Between a mortar pump's outlet and its hose coupling we need a fitting that also holds the pressure gauge. On the pump side is a G2 male spigot, 28 mm long, with a 46 mm bore. On the hose side the coupling has a G2 female thread 28 mm deep and seals on a bonded washer 73 mm across and 3.4 mm thick. The gauge has a G1/2 male thread that goes in 12 mm, and must stand straight up once the fitting is tight on thread sealant. Pressure reaches 30 bar, the mortar is abrasive, and the machine is hosed down. A fitter will use a large wrench on it. Quantity: 300 a year.

The wrench and the upright gauge both ask for flats, so I start from hexagon bar, 75 mm across flats. It needs only sawing, turning at both ends and one tapped port. The 75 mm also gives the 73 mm washer a full face to seal on.

One end has the G2 socket, with 28 mm of thread and 7 mm more of core hole behind it. The other has a 28 mm spigot: 24.5 mm is threaded, and the 3.5 mm next to the shoulder stays plain for the washer. The bore between them is 46 mm, the same as the pump's.

The gauge port enters through the middle of a flat, 72 mm from the socket end. The wall there is 14.5 mm, enough for the 12 mm that the gauge's thread goes in. Round the socket the wall is 7.7 mm, so 30 bar causes 3 x 59.6 / (2 x 7.7) = 12 MPa. Mild steel S235, zinc plated, is enough.

CAD program (CadQuery, mm):

```python
"""Gauge block."""

import math
import cadquery as cq

G2 = 59.6
G2_CORE = 56.7
G_HALF = 20.96
OUTLET_BORE = 46
G2_L = 28
BLOCK_AF = 75
BLOCK_L = 94
GAUGE_AT = 72

edge = 0.5
end = BLOCK_L + G2_L

# hexagonal body with the round outlet spigot
block = (
    cq.Workplane("XY")
    .polygon(6, BLOCK_AF / math.cos(math.pi / 6))
    .extrude(BLOCK_L)
    .faces(">Z")
    .workplane(origin=(0, 0, BLOCK_L))
    .circle(G2 / 2)
    .extrude(G2_L)
    .faces(">Z")
    .edges()
    .chamfer(2)
)

# stepped bore with chamfered square edges
bore = (
    cq.Workplane("XZ")
    .polyline([
        (0, 0),
        (G2 / 2 + edge, 0),
        (G2 / 2, edge),
        (G2 / 2, G2_L + 1),
        (G2_CORE / 2 + edge, G2_L + 1),
        (G2_CORE / 2, G2_L + 1 + edge),
        (G2_CORE / 2, G2_L + 7),
        (OUTLET_BORE / 2 + edge, G2_L + 7),
        (OUTLET_BORE / 2, G2_L + 7 + edge),
        (OUTLET_BORE / 2, end - edge),
        (OUTLET_BORE / 2 + edge, end),
        (0, end),
    ])
    .close()
    .revolve(360, (0, 0, 0), (0, 1, 0))
)

# gauge port, on the +Y side only
port = cq.Workplane("XZ", origin=(0, 0, GAUGE_AT)).circle(G_HALF / 2).extrude(-BLOCK_AF)

result = block.cut(bore).cut(port)
```
